Design the front half of the case for a small planetary joint drive. A robot uses eight, so 320 a year. Distances run back from the mounting face; angles run anticlockwise, seen from the front.

- The joint's frame has a 34 mm bore and four M3 screws on a 40 mm circle, at 45°.
- The output bearing, 25 × 32 × 4 mm, lies from 0 to 4 mm. The 25 mm output passes out through the front.
- The output carrier's 33 mm flange turns from 4.8 to 7 mm.
- Planet gears sweep 48.6 mm across, starting at 7.4 mm.
- The ring gear, 54.09 mm outside, lies from 7.2 to 12.3 mm and must not turn.
- The motor base meets this part at 11.5 mm. It is an octagon 56.5 mm across flats with lobes on a 58.6 mm circle. Four M2.5 screws stand at 67.5, 112.5, 247.5 and 292.5°, and two 2.5 mm dowels at 22.5 and 202.5°.

Peak output torque is 10.5 N m, of which the ring gear takes 9.3 as reaction. Motor heat passes through the case.

Gears and output must share one axis. I therefore mill the ring seat, bearing seat and dowel holes from the gear side in a single clamping, then turn the part over for the mounting face. A die casting would need the same cuts, and 320 a year would not repay the die. 6061 conducts the motor's heat well and machines easily.

The 54 mm ring seat gives 0.09 mm of interference to hold the gear against its reaction. Retaining compound helps, because aluminium loosens its grip on steel when hot. Only 1.25 mm of wall remains outside it at the flats, and the lobes add metal where screws and dowels sit.

In front, a 1.5 mm high spigot centres the drive in its frame. Its 30 mm bore overlaps the bearing's outer ring by 1 mm all round and stops it moving forward.

The front wall is 4.5 mm thick at the M3 threads. Four curved pockets between them thin it to 2 mm.

The part in build123d (millimetres):

```python
"""Gear housing. z is 0 on the mounting face and points out through the front, so the brief's distances are negative here."""

import math
from build123d import *

LEAD_IN = 0.3  # chamfer on seats, spigots and shaft ends
PRESS = 0.02
SLIP = 0.04
CLEAR = {2: 2.4, 2.5: 2.7, 3: 3.4, 4: 4.5}
BEARINGS = {"684": (4, 9, 4), "694": (4, 11, 4), "MR128": (8, 12, 3.5), "6800": (10, 19, 5), "6702": (15, 21, 4), "6802": (15, 24, 5), "6705": (25, 32, 4), "RAU3005": (30, 41, 5)}  # bore, outside, width
SEAT = {size: d - PRESS / 2 for size, (_, d, _) in BEARINGS.items()}  # housing bores, N7
CASE_FLATS, LOBE_CIRCLE, LOBE_R, LOBE_BLEND = 56.5, 58.6, 2.6, 4.2  # an octagon with a screw lobe on each corner
CASE_SCREW_ANGLES = (67.5, 112.5, 247.5, 292.5)
CASE_DOWEL, CASE_DOWEL_LENGTH, CASE_DOWEL_ANGLES = 2.5, 6, (22.5, 202.5)  # they centre and clock the base on the housing
NOSE_D = 53
NOSE_Z = -4
SPLIT_Z = -11.5
PILOT_D, PILOT_HEIGHT, MOUNT_CIRCLE = 34, 1.5, 40  # the drive's mounting face: a spigot and four M3
OUTPUT_LIP = 30
WALL_Z = -4.5
WEB_Z = -2
GEAR_ROOM = 50
SEAT_BOSS = 35
RING_D = 54
RING_Z = -12.3
RING_WIDTH = 5.1
CENTRE = [(0, 0)]


def polar(r, angle):
    return r * math.cos(math.radians(angle)), r * math.sin(math.radians(angle))


def on_circle(d, angles):
    return [polar(d / 2, a) for a in angles]


def spaced(count, first=0):
    return [first + 360 * k / count for k in range(count)]


def face_of(runs):
    """A face bounded by lines (two points) and arcs (three points)."""
    runs = [[Vector(p) for p in run] for run in runs]
    return Face(Wire([Edge.make_three_point_arc(*run) if len(run) == 3 else Edge.make_line(*run) for run in runs if (run[0] - run[-1]).length > 1e-6]))


def slab(face, z0, z1, plane=Plane.XY, mode=Mode.ADD):
    extrude(plane.offset(min(z0, z1)) * face, amount=abs(z1 - z0), dir=plane.z_dir, mode=mode)


def pocket(face, z0, z1, plane=Plane.XY):
    slab(face, z0, z1, plane, Mode.SUBTRACT)


def turned(profile, at=CENTRE, plane=Plane.XY, mode=Mode.ADD):
    """Revolves a half section (r, z) about the plane's normal at each place."""
    round_body = Solid.revolve(face_of([[(a[0], 0, a[1]), (b[0], 0, b[1])] for a, b in zip(profile, profile[1:] + profile[:1])]), 360, Axis.Z)
    add([plane * Pos(u, v) * round_body for u, v in at], mode=mode)


def boss(d, z0, z1, at=CENTRE, plane=Plane.XY):
    turned([(0, z0), (d / 2, z0), (d / 2, z1), (0, z1)], at, plane)


def hole(d, z0, z1, at=CENTRE, plane=Plane.XY):
    turned([(0, z0), (d / 2, z0), (d / 2, z1), (0, z1)], at, plane, Mode.SUBTRACT)


def spigot(d, root, tip, at=CENTRE, plane=Plane.XY):
    """A boss with a lead-in at its tip."""
    lead = math.copysign(LEAD_IN, tip - root)
    turned([(0, root), (d / 2, root), (d / 2, tip - lead), (d / 2 - LEAD_IN, tip), (0, tip)], at, plane)


def seat(d, mouth, floor, at=CENTRE, plane=Plane.XY):
    """A bore with a lead-in at its mouth."""
    lead = math.copysign(LEAD_IN, floor - mouth)
    turned([(0, mouth), (d / 2 + LEAD_IN, mouth), (d / 2, mouth + lead), (d / 2, floor), (0, floor)], at, plane, Mode.SUBTRACT)


def blind(d, drill, mouth, end, beyond, at, plane):
    way = math.copysign(1, end - mouth)
    floor = end + way * beyond
    turned([(0, mouth), (d / 2, mouth), (d / 2, end), (drill / 2, end), (drill / 2, floor), (0, floor + way * drill / 2 * math.tan(math.radians(20)))], at, plane, Mode.SUBTRACT)


def dowel_hole(d, mouth, end, at=CENTRE, plane=Plane.XY):
    """A blind reamed hole, drilled a little deeper."""
    blind(d, round(d - 0.2, 1), mouth, end, 0.6, at, plane)


def case_outline():
    """The drive's octagon, with each lobe blended into the flats."""
    lobe_u, lobe_v = polar(LOBE_CIRCLE / 2, 22.5)
    blend_u = CASE_FLATS / 2 + LOBE_BLEND
    blend_v = lobe_v - math.sqrt((LOBE_R + LOBE_BLEND) ** 2 - (blend_u - lobe_u) ** 2)
    blend, lobe = Vector(blend_u, blend_v), Vector(lobe_u, lobe_v)
    foot, flank = Vector(CASE_FLATS / 2, blend_v), lobe + (blend - lobe).normalized() * LOBE_R
    hollow, crest = blend + ((foot + flank) / 2 - blend).normalized() * LOBE_BLEND, Vector(polar(LOBE_CIRCLE / 2 + LOBE_R, 22.5))
    flip = lambda p: Vector(p.X, -p.Y)
    past = lambda p: flip(p).rotate(Axis.Z, 45)
    side = [[flip(foot), foot], [foot, hollow, flank], [flank, crest, past(flank)], [past(flank), past(hollow), past(foot)]]
    return face_of([[p.rotate(Axis.Z, a) for p in run] for a in spaced(8) for run in side])


CASE_SCREWS = on_circle(LOBE_CIRCLE, CASE_SCREW_ANGLES)
MOUNT_HOLES = on_circle(MOUNT_CIRCLE, spaced(4, 45))
CASE_DOWELS = on_circle(LOBE_CIRCLE, CASE_DOWEL_ANGLES)


def arc_slot(circle, width, start, end):
    """A round-ended slot along a circle."""
    r, w, middle = circle / 2, width / 2, (start + end) / 2
    tip = lambda angle, way: Vector(polar(r, angle)) + Vector(polar(w, angle + way))
    return face_of([[polar(r + w, a) for a in (start, middle, end)], [polar(r + w, end), tip(end, 90), polar(r - w, end)],
                    [polar(r - w, a) for a in (end, middle, start)], [polar(r - w, start), tip(start, -90), polar(r + w, start)]])


mount_holes = MOUNT_HOLES

with BuildPart() as housing:
    slab(case_outline(), SPLIT_Z, NOSE_Z)
    boss(NOSE_D, NOSE_Z, 0)
    spigot(PILOT_D - SLIP, 0, PILOT_HEIGHT)
    seat(RING_D, SPLIT_Z, RING_Z + RING_WIDTH)
    hole(GEAR_ROOM, SPLIT_Z, WALL_Z)
    pocket_circle, pocket_width = (GEAR_ROOM + SEAT_BOSS) / 2, (GEAR_ROOM - SEAT_BOSS) / 2 - 1
    for middle in spaced(4):
        pocket(arc_slot(pocket_circle, pocket_width, middle - 27, middle + 27), WALL_Z, WEB_Z)
    seat(SEAT["6705"], WALL_Z, WALL_Z + 0.5 + BEARINGS["6705"][2])
    hole(OUTPUT_LIP, WALL_Z, PILOT_HEIGHT)
    hole(3, WALL_Z, 0, mount_holes)
    hole(CLEAR[2.5], SPLIT_Z, NOSE_Z, CASE_SCREWS)
    dowel_hole(CASE_DOWEL - PRESS, SPLIT_Z, SPLIT_Z + CASE_DOWEL_LENGTH / 2, CASE_DOWELS)

result = housing.part
```
